- Two of these, facing each other left and right, centre a round plug-in meter and stop it at the right depth.
- Datum: the meter's axis, on the flat steel bridge that carries the socket. Heights count forward from the bridge.
- The meter's rim rests at height 73. Behind the rim its base needs a free circle of 157 mm.
- Fixing: two M5 threads in the bridge on each side, 89 mm out from the axis and 8 mm above and below it. Washers are 11 mm.
- Live terminals stand nearby, up to height 38. Their nearest corners are 73.25 mm out and 21.75 mm above and below the axis. Earthed metal must keep 9.5 mm away through air.
- Loads: fitters push the meter with 445 N, so 222 N on each side; a tilted meter adds 50 N sideways at the front edge.
- Inside a rainproof box; 8,000 a year.

Live terminals set the width of the stem. At 27 mm it passes their corners at √(5.25² + 8.25²) = 9.8 mm. A 28 mm stem would leave 9.4 mm, too little.

Only the front 14 mm is wider, well above the terminals. There two wings bend inward by 25 degrees, so three flats follow the meter's 157 mm circle and centre it. The front edge at height 73 stops the rim.

The push is mild: 222/(27 x 2) = 4 MPa. Sideways force matters more. With 50 N at the edge, 71 mm from the bend, the stem sees 50 x 71/(27 x 2²/6) = 197 MPa. S355 steel, 2 mm thick, yields at 355.

The foot bends outward, away from the meter, where a screwdriver reaches its two 5.5 mm holes from the front. The guide is blanked from strip, formed on a multi-slide and zinc plated. Both sides use the same part, since it is symmetrical.

The model, in OpenSCAD:

```openscad
// Meter guide. The stem lies on z = 0 and runs forward along y; the wings bend up round the meter's base.
// The bridge's face is at y = 0, the meter's axis at x = 0, z = 80.5.

$fn = 96;
eps = 0.01;

CLEAR_M5 = 5.5;
GUIDE_SCREWS = [178, 16];
GUIDE_X = 79.5;
GUIDE_KNEE = 18;
GUIDE_WING = 24;
GUIDE_ANGLE = 25;
GUIDE_T = 2;
GUIDE_H = 73;  // the meter's rim sits on this front edge; its blades may reach 35 behind it
GUIDE_BAND = 14;
GUIDE_STEM = 27;

function toward(point, length, angle) = point + length * [cos(angle), sin(angle)];

function reverse(points) = [for (i = [len(points) - 1 : -1 : 0]) points[i]];

function both_sides(points) = concat([for (p = reverse(points)) [-p.x, p.y]], points);

function heading(v) = atan2(v.y, v.x);
function left(angle) = [-sin(angle), cos(angle)];

// Arc round the corner b of the path a, b, c, at a distance to the left of the centre line
function bend(a, b, c, radius, distance) =
    let (
        start = heading(b - a),
        turn = atan2(cross(b - a, c - b), (b - a) * (c - b)),
        side = sign(turn),
        centre = toward(b, -radius * tan(abs(turn) / 2), start) + side * radius * left(start),
        steps = ceil($fn * abs(turn) / 360)
    )
    [for (i = [0 : steps]) centre - (side * radius - distance) * left(start + turn * i / steps)];

// One face of the sheet, at a distance to the left of its centre line
function face(points, radius, distance) =
    let (n = len(points) - 1)
    concat(
        [points[0] + distance * left(heading(points[1] - points[0]))],
        [for (i = [1 : n - 1]) each bend(points[i - 1], points[i], points[i + 1], radius, distance)],
        [points[n] + distance * left(heading(points[n] - points[n - 1]))]
    );

// Sheet bent along a centre line in XZ, centred on y.
module strip(points, width, t, r) {
    rotate([90, 0, 0])
        linear_extrude(width, center = true)
            polygon(concat(
                face(points, r + t / 2, t / 2),
                reverse(face(points, r + t / 2, -t / 2))
            ));
}

module pin(places, d, low, high) {
    for (p = places)
        translate([p.x, p.y, low])
            cylinder(d = d, h = high - low);
}

t = GUIDE_T;
knee = [GUIDE_KNEE, t / 2];
foot = GUIDE_X + t / 2 - GUIDE_SCREWS[0] / 2;

difference() {
    union() {
        rotate([0, 0, 90])
            strip([[GUIDE_H, t / 2], [t / 2, t / 2], [t / 2, foot - 7]], GUIDE_STEM, t, t);
        translate([0, GUIDE_H - GUIDE_BAND / 2, 0])
            strip(both_sides([knee, toward(knee, GUIDE_WING, GUIDE_ANGLE)]), GUIDE_BAND, t, t);
    }
    rotate([90, 0, 0])
        pin([for (s = [-1, 1]) [s * GUIDE_SCREWS[1] / 2, foot]], CLEAR_M5, -t - eps, eps);
}
```
